Design the tilting piece that carries a 50 g sensor over a servo housing. Datum: tilt axis (x) at mid-housing, z up.

- Sensor: M2 screws and nuts, two rows of four at 10 mm pitch, rows along x. Keep its face close to the axis.
- Housing and lead fill an 18 mm radius about the axis. Screw tips may hang 2 mm below the payload plate.
- Drive at -x: spline tip at x = -18.7; servo head, 11.8 mm across, to x = -15. The horn goes on last, from outside: 7 mm hub; arm 1.4 mm thick, inner face at x = -19.6, tapering from 6 to 4 mm over 16 mm, 1 mm holes at radii 8 and 16.
- Pivot at +x: boss to x = 17.4. A bushing goes into it from outside once the bracket is on: a 6.8 mm journal, then an 8.6 mm flange from x = 21 to 22.
- Fitted from above; swings ±90°.
- Loads: 0.147 N·m; 30 N down or 5 N along x at the middle of the face.
- 200 a year.

Clearance sets the reach: 18 mm of housing, 2 mm of screw tips and 1 mm to spare put the plate's underside at 21 mm and its face at 23.5 mm. At 2.5 mm thick, the plate sees 19 MPa at its inner holes under 30 N.

The legs are 3 mm thick. The driven one passes the spline's tip by 0.3 mm, so the horn's arm lies in a pocket in its outer face. Behind it a 3 mm pad gives the arm's screws depth. It stops 5 mm above the axis and clears the servo head by 1 mm. Four crush ribs grip the arm; at stall two of them carry 15 N each. Two recesses in the pad make room for nuts.

The bracket is printed in solid PLA on its payload face, legs up, without support under the plate. The 7 mm pivot bore would print out of round that way, so it is drilled through the hub's hole, in line with it. The arm's two pilots follow in the same set-up.

The part in OpenSCAD (millimetres):

```openscad
// U bracket.

$fn = 96;
eps = 0.01;

ARM_PILOT = 1.1;
LOCATE = 0.2;  // a side, where a piece drops into a print
PASS = 0.3;  // a side, where printed faces pass each other
END_PLAY = 0.3;  // on each side of the idler leg; the horn alone sets the bracket along its axis
LEAD_IN = 0.4;
BED_EDGE = 0.3;  // chamfer of small mouths, and of the cheek's edges
TAB_T = 2.5;
HORN_TOP = 14;
ARM_L = 16;
ARM_T = 1.4;
ARM_TIP_D = 4;
ARM_ROOT_W = 6;
ARM_HOLE_PITCH = 2;
ARM_SCREW_RADII = [ARM_L, ARM_L - 4 * ARM_HOLE_PITCH];
GRID = 10;
PLATE_T = 2.5;
CORNER = 2.5;
TAB_SEAT_X = -4.5;
FLANGE_D = 8.6;
FLANGE_T = 1;
BORE_D = 7;
BRACKET_L = 44;
BRACKET_W = 18;
REACH = 23.5;
LIP = 0.6;
PAYLOAD_HOLE = 2.5;
NUT_AF = 4;  // ISO 4032 M2 payload nut
NUT_ROOM = 2;  // the room under the plate for it and its screw's tip
LEG_W = 16;
LEG_T = 3;
LEG_EDGE = 1.5;
GUSSET = 2;
PAD_W = 15;
PAD_T = 3;
PAD_Z = 5;
PAD_EDGE = 1.5;
CHEEK_T = 1.3;
CHEEK_Z = 7;
HUB_HOLE = 8.4;
RIB_D = 1.6;
RIB_RAMP = 0.6;
RIB_RADII = [5.5, 15];
CRUSH = 0.1;  // how far each crush rib stands into the horn's flank
ARM_PILOT_DEPTH = 2.8;  // blind, with the drill's point beyond
LEG_X = BRACKET_L / 2 - LEG_T;
ARM_SEAT_X = TAB_SEAT_X - TAB_T - HORN_TOP + ARM_T;

outer = BRACKET_L / 2;
under = REACH - PLATE_T;
bevel = PLATE_T - LIP;

// Outline of a rectangle with its corners cut at 45 degrees
module cut_corners(length, width, corner) {
    hull() {
        square([length, width - 2 * corner], center = true);
        square([length - 2 * corner, width], center = true);
    }
}

// Outline of a leg, round at its lower end
module leg_outline(width, top) {
    circle(d = width);
    translate([-width / 2, 0]) square([width, top]);
}

// Round-ended leg, from its inner face outwards
module leg(inner_edge = 0) {
    hull() {
        translate([0, 0, inner_edge])
            linear_extrude(LEG_T - LEG_EDGE - inner_edge) leg_outline(LEG_W, REACH);
        linear_extrude(LEG_T - LEG_EDGE) leg_outline(LEG_W - 2 * inner_edge, REACH);
        linear_extrude(LEG_T) leg_outline(LEG_W - 2 * LEG_EDGE, REACH);
    }
}

// Payload plate, its long edges bevelled from below
module plate() {
    side = BRACKET_W / 2;
    intersection() {
        rotate([90, 0, 90])
            linear_extrude(BRACKET_L + 2 * eps, center = true)
                polygon([
                    [bevel - side, under], [side - bevel, under],
                    [side, REACH - LIP], [side, REACH],
                    [-side, REACH], [-side, REACH - LIP]
                ]);
        translate([0, 0, under - eps])
            linear_extrude(PLATE_T + 2 * eps)
                cut_corners(BRACKET_L, BRACKET_W, CORNER);
    }
}

module gusset() {
    rotate([90, 0, 0])
        linear_extrude(LEG_W, center = true)
            polygon([
                [LEG_X, under - GUSSET],
                [LEG_X, REACH - LIP],
                [LEG_X - GUSSET - bevel, REACH - LIP]
            ]);
}

// Thicker cheek round the pivot, its top sloped at 45 degrees
module cheek() {
    top = CHEEK_Z + CHEEK_T;
    difference() {
        translate([LEG_X, 0, 0]) rotate([90, 0, -90])
            hull() {
                linear_extrude(CHEEK_T - BED_EDGE) leg_outline(LEG_W, top);
                linear_extrude(CHEEK_T) leg_outline(LEG_W - 2 * BED_EDGE, top);
            }
        rotate([90, 0, 0])
            linear_extrude(LEG_W + 2 * eps, center = true)
                polygon([
                    [LEG_X - CHEEK_T - eps, CHEEK_Z - eps],
                    [LEG_X + eps, top + eps],
                    [LEG_X - CHEEK_T - eps, top + eps]
                ]);
    }
}

// Stepped bore that runs on the bushing
module bore() {
    seat = FLANGE_T + END_PLAY;
    end = LEG_T + CHEEK_T + eps;
    translate([outer, 0, 0]) rotate([0, -90, 0])
        rotate_extrude()
            polygon([
                [0, -eps],
                [FLANGE_D / 2 + PASS, -eps],
                [FLANGE_D / 2 + PASS, seat],
                [BORE_D / 2 + BED_EDGE, seat],
                [BORE_D / 2, seat + BED_EDGE],
                [BORE_D / 2, end],
                [0, end]
            ]);
}

// Driven leg: the pad that backs the horn's arm
module pad() {
    translate([-LEG_X, 0, PAD_Z])
        linear_extrude(REACH - LIP - PAD_Z)
            hull() {
                translate([0, -PAD_W / 2]) square([PAD_T - PAD_EDGE, PAD_W]);
                for (way = [1, -1])
                    translate([PAD_T - PAD_EDGE, way * (PAD_W / 2 - PAD_EDGE)])
                        circle(PAD_EDGE);
            }
}

root = ARM_ROOT_W / 2 + LOCATE;
tip = ARM_TIP_D / 2 + LOCATE;

module arm_flanks(grow = 0) {
    polygon([
        [-root - grow, 0], [root + grow, 0],
        [tip + grow, ARM_L], [-tip - grow, ARM_L]
    ]);
}

// Round mouth with a 45 degree lead-in
module round_lead_in(r) {
    translate([0, 0, -eps])
        cylinder(h = LEAD_IN + eps, r1 = r + LEAD_IN + eps, r2 = r);
}

// Pocket for the horn's arm, and the way for its hub
module arm_pocket() {
    translate([-outer, 0, 0]) rotate([90, 0, 90]) {
        translate([0, 0, -eps]) {
            cylinder(h = LEG_T + 2 * eps, d = HUB_HOLE);
            linear_extrude(outer + ARM_SEAT_X + eps) {
                arm_flanks();
                translate([0, ARM_L]) circle(tip);
            }
        }
        round_lead_in(HUB_HOLE / 2);
        translate([0, ARM_L, 0]) round_lead_in(tip);
        translate([0, 0, -eps])
            hull() {
                linear_extrude(LEAD_IN + eps) arm_flanks();
                linear_extrude(eps) arm_flanks(LEAD_IN);
            }
    }
}

// Four ramped crush ribs centre the arm and pass its torque without play; two screws keep it on its seat
module crush_ribs() {
    for (r = RIB_RADII, way = [1, -1]) {
        flank = (ARM_ROOT_W + (ARM_TIP_D - ARM_ROOT_W) * r / ARM_L) / 2;
        translate([ARM_SEAT_X, way * (flank - CRUSH + RIB_D / 2), r])
            rotate([0, -90, 0])
                rotate_extrude()
                    polygon([
                        [0, -eps],
                        [RIB_D / 2, -eps],
                        [RIB_D / 2, ARM_T],
                        [RIB_D / 2 - LEAD_IN, ARM_T + RIB_RAMP],
                        [0, ARM_T + RIB_RAMP]
                    ]);
    }
}

// The room of a pilot hole, with its lead-in
module pilot_hole(d, depth) {
    rotate_extrude()
        polygon([
            [0, -eps],
            [d / 2 + BED_EDGE, -eps],
            [d / 2 + BED_EDGE, 0],
            [d / 2, BED_EDGE],
            [d / 2, depth],
            [0, depth]
        ]);
}

module payload_holes() {
    for (x = [-1.5 : 1.5], y = [-0.5, 0.5])
        translate([x * GRID, y * GRID, under - eps])
            cylinder(h = PLATE_T + 2 * eps, d = PAYLOAD_HOLE);
}

// Recesses in the pad for the nuts of the two holes beside it
module nut_recesses() {
    for (way = [1, -1])
        translate([-1.5 * GRID, way * GRID / 2, under - NUT_ROOM])
            linear_extrude(NUT_ROOM)
                rotate(30) circle((NUT_AF / 2 + LOCATE) / cos(30), $fn = 6);
}

difference() {
    union() {
        // Two round-ended legs
        translate([LEG_X, 0, 0]) rotate([90, 0, 90]) leg();
        translate([-LEG_X, 0, 0]) rotate([90, 0, -90]) leg((LEG_W - PAD_W) / 2);
        plate();
        // Idler leg: a gusset under the plate and a thicker cheek round the pivot
        gusset();
        cheek();
        pad();
    }
    bore();
    difference() {
        arm_pocket();
        crush_ribs();
    }
    for (r = ARM_SCREW_RADII)
        translate([ARM_SEAT_X, 0, r]) rotate([0, 90, 0])
            pilot_hole(ARM_PILOT, ARM_PILOT_DEPTH);
    payload_holes();
    nut_recesses();
}
```
